Four brittle SmCo ring magnets, 28 × 21 mm, sit on an aluminium stem in a vacuum pump and push each other apart. Something must clamp them from the stem's lower end.

The stem ends 6 mm below the lowest magnet. Its last 4.5 mm carry an M20 × 1 thread. A pin of the rotor enters a bearing in that end, which must stay open.

At assembly the stack is lowered by hand into a second set of rings, of 30 mm bore, which at some depths pull it sideways. The magnets must not strike each other on the way. In service the clamp stands in the rotor's 31 mm well, whose floor is 3 mm below the stem. The rotor round it turns at 50,000 rpm and can move 0.15 mm sideways.

It lives in high vacuum and is baked at 80 °C. We need 400 a year.

The clamp goes into the other rings first, so it can also guard the magnets. I make it a round nut of 29 mm, 1 mm wider than they are. In the 30 mm bore it has 0.5 mm where the magnets have 1 mm, so the nut touches first. A 1 mm bevel on its lower edge leads it in.

Two flats, 27 mm apart, take a spanner. They are narrower than the magnets, but the corners beside them still meet the bore after 0.54 mm, so it guards that direction too.

The nut is 6 mm thick and ends flush with the stem. The M20 × 1 thread runs right through and leaves the bearing open. In the 31 mm well it keeps 1 mm from the rotor, which can move 0.15 mm.

Nothing in the nut's shape stops it from working loose, and three turns would bring it down on the floor of the spinning well. I therefore lock its thread at assembly, with a vacuum epoxy that stands the 80 °C bake. It cures before the stack is lowered into the rotor.

It is turned from 6061 and the flats are milled. The alloy is not magnetic and expands with the stem during a bake.

CAD program (build123d, mm):

```python
"""Magnet nut. Clamps the inner magnets. It is wider than they are, and leads them into the outer ones without touching."""

from build123d import *

EDGE = 0.5
NUT_D = 29
NUT_AF = 27
NUT_T = 6
NUT_THREAD = 20  # M20 x 1, locked with vacuum epoxy at assembly
OUTWARD = (Align.MIN, Align.CENTER)


def section(*corners):
    """Half section of a round piece from corners (diameter, height); a third number is a chamfer."""
    with BuildSketch(Plane.XZ) as sketch:
        Polygon(*[(d / 2, z) for d, z, *_ in corners], align=None)
        for d, z, size in (corner for corner in corners if len(corner) == 3):
            chamfer(sketch.vertices().sort_by_distance((d / 2, z, 0))[0], size)
    return sketch.sketch


def flats(across, outside):
    """What two flats take off a round piece."""
    with BuildSketch() as sketch:
        with PolarLocations(across / 2, 2, 90):
            Rectangle(outside, outside, align=OUTWARD)
    return sketch.sketch


with BuildPart() as nut:
    revolve(section((NUT_THREAD, 0), (NUT_D, 0, 2 * EDGE), (NUT_D, NUT_T, EDGE), (NUT_THREAD, NUT_T)))
    extrude(flats(NUT_AF, NUT_D), NUT_T, mode=Mode.SUBTRACT)

result = nut.part
```
